A motor's stator has twelve separate teeth, 30° apart, each wound with its own coil. This part insulates the tooth's front end and guides the wire there. Radii are from the motor axis, heights from the tooth's front face.
- Tooth: 2.6 wide from radius 10.45 to 15.8. Its shoe reaches in to 9.7 and is 4.1 wide; the yoke lies outside 15.8.
- Slot liners, 0.18 thick and 20.7 long, lie on both flanks and stand 0.35 out of the face. The tooth's stack of sheets is gauged to 20 ± 0.25.
- Wire: 0.54 over the enamel, pitch 0.55, in layers of nine, eight and five turns. The five are kept away from both ends.
- The motor's flange comes to height 4.3 outside radius 16.
- Winding pull while it is made; class F heat, 155 °C, and impregnating resin afterwards.
- 120,000 a year.

At 155 °C, with wire pulling on thin walls, I choose glass-filled PPS, injection moulded. 120,000 a year pays for the tool.

A foot 0.4 high and as wide as the tooth stands between the two liners and locates the part. Beside it the underside is cut away to a height of 0.7, as room for the liners' ends. On a stack of 20 they stand 0.35 out, but on the shortest, 19.75, they stand 0.475 out, and room only as high as the foot would leave the part 0.075 off the steel. A liner 0.15 off its middle and cut 0.1 too long stands another 0.2 out, 0.675 in all, and still clears. The cap at the tooth's rear end meets the same liners, so I ask the same room of its designer. Shorter liners won't do instead: 20.5 would stand only 0.125 out on the longest stack, 20.25, and a liner 0.15 off its middle would leave the steel's edge bare, where 20.7 still covers it by 0.075. Above the foot a half-round crown of radius 1.48 covers tooth and liners together, and the wire bends round it. The liners' room takes the lowest 0.3 off the crown's sides, where they curve in by only 0.03, so the wire turns by less than 10° at the edge there.

Two cheeks keep the turns in place. The inner one is 3.6 high, above the third layer's top at about 3.5. It is 4.9 wide, which leaves about 0.3 to the next tooth's cheek. The outer one is 7 wide and only 3 high: that holds the second layer, and leaves 1.3 below the flange. The cheeks have 0.5° of draft.

CAD program (CadQuery, mm):

```python
"""Tooth insulator. The front end cap."""

import cadquery as cq

DRAFT = 0.5
STATOR_BORE = 19.4
TOOTH_W = 2.6
SHOE_X = 10.45
YOKE_X = 15.8
LINER_T = 0.18
LINER_ROOM = 0.7  # the liners' ends stand up to 0.675 out, on the shortest stack
FOOT_H, CHEEK_H, CHEEK_X, INNER_CHEEK_H, INNER_CHEEK_W, OUTER_CHEEK_W = 0.4, 3, 16.55, 3.6, 4.9, 7


def inner_cheek(to, z=0):
    start = STATOR_BORE / 2
    return cq.Workplane("XY", origin=((start + to) / 2, 0, z)).rect(to - start, INNER_CHEEK_W)


def outer_cheek(start, z=0):
    return cq.Workplane("XY", origin=((start + CHEEK_X) / 2, 0, z)).rect(CHEEK_X - start, OUTER_CHEEK_W)


crown = TOOTH_W / 2 + LINER_T
length = YOKE_X - SHOE_X
middle = (SHOE_X + YOKE_X) / 2

cap = (
    cq.Workplane("XY", origin=(middle, 0, 0))
    .rect(length, TOOTH_W)
    .extrude(FOOT_H)
    .union(inner_cheek(SHOE_X).extrude(FOOT_H))
    .union(outer_cheek(YOKE_X).extrude(FOOT_H))
)
cap = cap.union(
    cq.Workplane("YZ", origin=(SHOE_X, 0, FOOT_H))
    .moveTo(-crown, 0)
    .threePointArc((0, crown), (crown, 0))
    .close()
    .extrude(length)
)
cap = cap.union(inner_cheek(SHOE_X + LINER_T, FOOT_H).extrude(INNER_CHEEK_H - FOOT_H, taper=DRAFT))
cap = cap.union(outer_cheek(YOKE_X - LINER_T, FOOT_H).extrude(CHEEK_H - FOOT_H, taper=DRAFT))

# room for the liners' ends, on both sides of the foot
room_y = (OUTER_CHEEK_W + TOOTH_W / 2) / 2
cap = cap.cut(
    cq.Workplane("XY", origin=(middle, 0, 0))
    .pushPoints([(0, -room_y), (0, room_y)])
    .rect(length, OUTER_CHEEK_W - TOOTH_W / 2)
    .extrude(LINER_ROOM)
)

result = cap
```
